We need a flat tie piece that locks courses of studded bricks together in a toy rover. It covers a field of 3 x 2 studs. Take the middle of its foot as the datum. The studs below stand at x = -8, 0 and 8 and y = -4 and 4; they are 4.88 mm across and 1.7 high. The next course starts 3.2 mm up and must find the same studs at the same places. Pieces on all sides fill their own 8 mm cells, so stay inside 24 x 16 mm. In the worst case the whole rover, 3.5 N, hangs from it, yet a child must be able to pull it off. It is used indoors and pressed on and off for years. We need 150,000 a year.

The piece has to grip by friction alone, so hundredths decide it. I mould it in ABS, which shrinks little and springs back. The body is 23.8 x 15.8 mm, which leaves 0.2 to each neighbour.

With 1.5 mm walls, the inner faces of the long sides stand 6.4 from the middle. The studs reach 6.44, so each is squeezed by 0.04. Two tubes, 6.5 across, stand between the studs and press on them from inside by about 0.03. Their 4.6 bore keeps the tube wall at 0.95, thin enough to give.

The roof is 1.3 thick. A 2.4 mm core runs up into each stud, so there is no thick lump to sink, and 1.3 remains above it. The walls and tubes draw by 0.5 degrees, and two mould halves are enough. The gate sits at the foot of one end, away from the studs.

The part in CadQuery (millimetres):

```python
"""Plate 2x3."""

import math
import cadquery as cq

PITCH = 8
PLATE = 3.2
PLAY = 0.2
WALL = 1.5
ROOF = 1.3
STUD_D = 4.88
STUD_H = 1.7
STUD_CORE = 2.4
TUBE_D = 6.5
TUBE_BORE = 4.6
DRAFT = 0.5
SLANT = math.tan(math.radians(DRAFT))
EDGE = 0.15


def underside(long, wide, depth):
    """The room under a piece of long x wide studs, less the tubes that grip the studs below."""
    x, y = long * PITCH - PLAY - 2 * WALL, wide * PITCH - PLAY - 2 * WALL
    draw = depth * SLANT
    grid = cq.Workplane("XY").rarray(PITCH, PITCH, long - 1, wide - 1)
    tubes = grid.eachpoint(cq.Solid.makeCone(TUBE_D / 2, TUBE_D / 2 + draw, depth))
    bores = grid.eachpoint(cq.Solid.makeCone(TUBE_BORE / 2, TUBE_BORE / 2 - draw, depth))
    return cq.Workplane("XY").rect(x, y).extrude(depth, taper=DRAFT).cut(tubes).union(bores)


def blank(long, wide, height):
    """The outside of a piece of long x wide studs."""
    return (
        cq.Workplane("XY")
        .rect(long * PITCH - PLAY, wide * PITCH - PLAY)
        .extrude(height, taper=DRAFT)
        .faces(">Z")
        .edges()
        .chamfer(EDGE)
    )


long = 3
wide = 2
height = PLATE

studs = (
    cq.Workplane("XY", origin=(0, 0, height))
    .rarray(PITCH, PITCH, long, wide)
    .circle(STUD_D / 2)
    .extrude(STUD_H)
)
cores = (
    cq.Workplane("XY", origin=(0, 0, height - ROOF))
    .rarray(PITCH, PITCH, long, wide)
    .circle(STUD_CORE / 2)
    .extrude(STUD_H)
)

result = (
    blank(long, wide, height)
    .cut(underside(long, wide, height - ROOF))
    .union(studs)
    .faces(">Z")
    .edges()
    .chamfer(0.2)
    .cut(cores)
)
```
